Please design the base on which a small tailstock stands on a slotted machine bed. Users take it off and put it back often, and it must return in line without measuring.

Datum: the point on the bed under the tailstock's axis, which runs along the slots 35 mm up. Slots lie 25 mm to each side. They are 8 mm wide at the top with lips 2.5 mm deep, and take M6 slot nuts 16 mm long, two to a slot, centred 16 mm before and behind the datum. The tailstock's body is 25.4 wide and runs from 20 mm before to 22 mm behind the datum. It has M5 threads in its underside on the centre line, 12 mm before and behind, and two 4 mm dowels at (8, 15) and (-8, -15) that stand out 5 mm. It needs 20 mm below the axis.

The centre pushes with up to 830 N along the axis. 1,500 a year.

Repeatable alignment is the point, so the foot keys itself. Two tenons, 7.8 mm wide, drop into one 8 mm slot at the two ends of the foot. Using one slot only means that the spacing of the slots can't jam it. They are 5 mm long and stay 1 mm clear of the slot nuts, and at 1.7 mm deep they stay within the lips.

The foot is milled from 12.7 mm flat bar, 6061-T6. The underside is cut down to 11 mm round the tenons, and the body's holes are made in the same holding, so dowels and tenons are in line.

It is 60 mm long. The push of 830 N at 35 mm height tips it with 29 N m, about 290 N on each of the two M6 screws farther from the tipping edge. Sliding asks for more: at a friction of 0.15, about 1.4 kN on each of the four. The M5 heads are sunk 5.5 mm from below, so the foot sits flat.

The part in CadQuery (millimetres):

```python
"""Tailstock foot."""

import cadquery as cq

M5_CLEAR, M5_SINK = 5.5, 9.5
M6_CLEAR = 6.6
DOWEL_SLIP = 4.02
SMALL_LEAD_IN = 0.3
PLATE = 12.7
SLOT_PITCH = 50
SLOT_W = 8
TAIL_FOOT_W = 69.85
TAIL_FOOT_L = 60
TAIL_FOOT_T = 11
TAIL_SCREW_Y = 16
TAIL_FIX_Y = 12
TAIL_FIX_SINK = 5.5
TENON_W, TENON_L, TENON_H, TAIL_DOWEL_X, TAIL_DOWEL_Y = SLOT_W - 0.2, 5, PLATE - TAIL_FOOT_T, 8, 15
BOTH = (-1, 1)

top = cq.Workplane("XY", origin=(0, 0, TAIL_FOOT_T))
# seen from below, so local y runs along -Y
underside = cq.Workplane(cq.Plane(origin=(0, 0, 0), xDir=(1, 0, 0), normal=(0, 0, -1)))

foot = (
    cq.Workplane("XY")
    .box(TAIL_FOOT_W, TAIL_FOOT_L, TAIL_FOOT_T, centered=(True, True, False))
    # tenons for the T-slot, clear of the slot nuts
    .copyWorkplane(cq.Workplane("XY"))
    .pushPoints([(-SLOT_PITCH / 2, s * (TAIL_FOOT_L - TENON_L) / 2) for s in BOTH])
    .rect(TENON_W, TENON_L)
    .extrude(-TENON_H)
    # bed
    .copyWorkplane(top)
    .rarray(SLOT_PITCH, 2 * TAIL_SCREW_Y, 2, 2)
    .hole(M6_CLEAR)
    # body
    .copyWorkplane(underside)
    .pushPoints([(0, s * TAIL_FIX_Y) for s in BOTH])
    .cboreHole(M5_CLEAR, M5_SINK, TAIL_FIX_SINK)
    # dowels
    .copyWorkplane(underside)
    .pushPoints([(s * TAIL_DOWEL_X, -s * TAIL_DOWEL_Y) for s in BOTH])
    .cskHole(DOWEL_SLIP, DOWEL_SLIP + 2 * SMALL_LEAD_IN, 90)
)

result = foot
```
